If a robot's control fails, its shoulder joint must run against a solid stop. A lug on the moving arm circles the fixed gear case, and this piece bars its way. 60 a year.

Datum: the joint's axis and the face of the gear case's flange. Angles count from the line toward the joint's motor, anticlockwise as seen from the arm.

- The flange has radius 160. A round body of radius 131 rises from it.
- Sixteen M10 case screws sit on a 292 circle, the first at 11.25°. Longer ones may be used where needed.
- The lug's centre circles at radius 188 and wears a rubber ring, 64 across, from 1 to 21 above the flange face. The arm's face runs at 21, and inside radius 158 it is milled back to 26.
- In normal work the lug's centre moves from −190° to +60°. The ring may first touch 1 to 2° beyond either end.
- Load: 4,900 N m from the drive, either way, and the swing of the arm itself: 175° a second and, stretched out with its payload, about 200 kg m².

One block can stop the arm at both ends, because the lug leaves a gap of 110° that it never enters. Half the ring covers asin(32 / 188) = 9.8°, and I add 1.5° of overrun. The block therefore fills 110 − 2 × 11.3 = 87.4°.

The ring touches at radius 185, so the block runs out to 196. Inside it begins at 162, 2 clear of the flange. It stands 12 over the flange's face, so it meets the ring over 11 mm and stays 9 from the arm's face. It needs none of the case screws, and they all stay short.

A steel plate on the gear case, 12 thick, would be simpler: four of the case screws lie under this arc and could hold it. But the drive alone pushes with 4,900 / 0.185 = 26.5 kN, off to one side of the four. The nearest takes about 18 kN, or 310 MPa on 58 mm², if friction carries nothing. At full speed the arm adds ½ × 200 × 3.05² = 930 J. Even if the rubber, 10 thick, gave all its thickness, that would be 93 kN more on average. With about 120 kN in all, the nearest screw would see 82 kN, or 1,400 MPa.

So such a plate would tear off in a full-speed crash: four screws are too few. More screws can't save it: to pass inside the rubber ring, a foot under all sixteen must end at radius 154, and beside each hole its 10 × 12 mm of S355 yields at 43 kN. The stop is therefore a block cast on the iron column that carries the gear case. Rubber pushes harder the more it is squeezed, so the peak is 2 × 93 + 26.5 = 213 kN or more. On a root of about 32 × 270 mm that is 25 MPa in shear. The push comes high up and on one end, so it also tips and twists the block, to about 170 MPa at the worst corner. Ductile iron yields at about 250.

The column's designer is asked to cast the block on, as drawn here. The column's end has a radius of only 177, so the block leans back onto the column's side, 25 behind the seat, and the foundry needs a core there. Along the block the seat can be faced only to radius 162. The narrow gap between the block and the column's roof is to be filled. Elsewhere the block must keep to radius 196. A cable clamp on the roof is only 2 away, and its front screw lies under the block, where neither drill nor key can reach it, so the clamp must move. The hoses must be led clear of the block's upper end.

The lug takes the same 213 kN. It is 44 thick and of cast aluminium, so it sees 213,000 / 1,520 = 140 MPa in shear, and yields at about 120. The push comes 14.5 from the arm's face, so it also bends the lug, to 213,000 × 14.5 / 8,360 = 370 MPa, and in bending it yields at about 200. The arm's designer is asked for a lug that bears this load; until then it can break in a full-speed crash. An impact test at full speed must still show that lug and block hold.

The block is of the column's ductile iron, and is painted with it. Its ends and its inner side are milled together with the seat.

CAD program (CadQuery, mm):

```python
"""Shoulder stop, a block cast on the column. z = 0 is the back of the gear case's flange and the column's seat for it; the flange's face is at z = 35. Angles count from x, which points toward the motor."""

import math
import cadquery as cq

RANGES = {"A1": (-185, 185), "A2": (-185, 65), "A3": (-138, 163), "A4": (-350, 350), "A5": (-130, 130), "A6": (-350, 350)}
POSE = {"A1": 0, "A2": -90, "A3": 90, "A4": 0, "A5": 90, "A6": 0}
MAIN_GEAR = {"flange": 320, "thick": 35}  # A1 and A2, hollow
OVERRUN, STOP_THICK = 1.5, 12  # the block's height over the flange's face
STOP_RING = (64, 20)
SHOULDER_LUG_RADIUS = 188
A2_MOTOR_LEAN = 35
COLUMN_SIDE = (186, -25)  # radius and z at which the block runs out on the column's side


def barred_arc(axis, lug_at, lug_radius, way):
    """The lug stands at an angle from x in the pose, and goes that way round as the axis counts up."""
    low, high = sorted(lug_at + way * (end - POSE[axis]) for end in RANGES[axis])
    margin = OVERRUN + math.degrees(math.asin(STOP_RING[0] / 2 / lug_radius))
    return high + margin, low + 360 - margin


reach = SHOULDER_LUG_RADIUS + 8
start, end = barred_arc("A2", -A2_MOTOR_LEAN, SHOULDER_LUG_RADIUS, -1)
inner, top = MAIN_GEAR["flange"] / 2 + 2, MAIN_GEAR["thick"] + STOP_THICK
corners = [(inner, COLUMN_SIDE[1]), COLUMN_SIDE, (reach, 0), (reach, top), (inner, top)]  # radius, z; below z = 0 it is one with the column

block = (
    cq.Workplane("XZ")
    .polyline(corners)
    .close()
    .revolve(end - start, (0, 0, 0), (0, 1, 0))
    .rotate((0, 0, 0), (0, 0, 1), start)
)

result = block
```
